A small servo turns a ball screw above a table bed. Design the piece that holds the servo to the end of the bed, in line with the screw.

- Bed: aluminium, 12 mm thick. Its end face has two M5 threads 60 mm apart at mid-thickness, symmetrical about the screw.
- Screw axis: 17 mm above the bed's top.
- Servo: 40 mm square flange, register 30 mm in diameter and 2.5 mm high, four clearance holes for M4 on a 32.5 mm square. It weighs 0.52 kg, is 95 mm long and gives 0.32 N m, 0.96 N m at peak.
- A bellows coupling starts 4 mm inboard of the bed's end face. It takes small errors and carries no thrust.
- Room: another plate lies 41 mm above the axis.
- Dry indoor air. 100 a year.

Alignment is the whole task, so this is a milled 6061-T6 plate with a bored register, anodised. It is 76 mm wide, 56 mm high and 10 mm thick.

The 30 mm bore goes right through, which lets the shaft pass to the coupling, and a small lead-in guides the servo's register. The four M4 threads are cut in the plate itself, so the servo is screwed on from its own side and no nuts are needed near the coupling. About 6 mm of metal remains between each thread and the bore.

The plate stands against the bed's end face on two M5 screws. It reaches 3 mm below the bed, which gives those holes about 6 mm of metal to the lower edge. The top ends 24 mm above the axis, clear of the plate overhead.

Nothing in the plate's shape fixes its height or its place sideways. The M5 screws have 0.25 mm of play all round in their 5.5 mm holes, and a bellows coupling of this size should be given no more than about 0.1 mm. So I have the plate set at assembly, with servo and coupling off: a turned plug is pushed through the 30 mm bore and onto the screw's end until its collar lies flat on the plate, the two screws are tightened, and the plug is drawn out again. The collar keeps the plug from tilting in its clearances. With at most 0.04 mm of clearance in the bore and as much on the screw, the bore then stands within 0.02 + 0.02 = 0.04 mm of the axis. The servo's register, with the same clearance in the bore, adds 0.02 mm, so the coupling is given 0.06 mm at most.

Load is slight: peak torque makes a couple of 0.96 / 0.06 = 16 N at the two screws.

The part in CadQuery (millimetres):

```python
"""Motor plate. X runs along the screw, from the servo towards the bed, and Z points up.

The bed's end face lies at x = 660 and its top at z = 745; the screw's axis lies at y = 0, z = 762.
"""

import cadquery as cq

TAPPED = 4  # M4, at its major diameter
CLEARANCE = 5.5  # M5
LEAD_IN = 0.5

BED_X = (660, 1204)
BED_Z = (733, 745)
SCREW_Z = 762
MOTOR_PLATE_X = (BED_X[0] - 10, BED_X[0])
SERVO_PILOT = 30
MOTOR_PLATE_SCREWS = [(y, (BED_Z[0] + BED_Z[1]) / 2 - SCREW_Z) for y in (-30, 30)]  # tightened while a plug holds the bore in line with the screw
SERVO_SCREWS = 32.5  # 40 mm servo flange, PCD 46

bottom, top = BED_Z[0] - 3, SCREW_Z + 24
screw_axis = (MOTOR_PLATE_X[1], 0, SCREW_Z)

plate = (
    cq.Workplane("XY", origin=(MOTOR_PLATE_X[0], 0, bottom))
    .box(MOTOR_PLATE_X[1] - MOTOR_PLATE_X[0], 76, top - bottom, centered=(False, True, False))
)

# A fitted bore with its lead-in.
plate = plate.faces(">X").workplane(origin=screw_axis).hole(SERVO_PILOT)
plate = plate.faces("<X").edges("%CIRCLE").chamfer(LEAD_IN)

# Clearance holes
plate = plate.faces(">X").workplane(origin=screw_axis).pushPoints(MOTOR_PLATE_SCREWS).hole(CLEARANCE)

# Threads at their major diameter
plate = plate.faces(">X").workplane(origin=screw_axis).rarray(SERVO_SCREWS, SERVO_SCREWS, 2, 2).hole(TAPPED)

result = plate
```
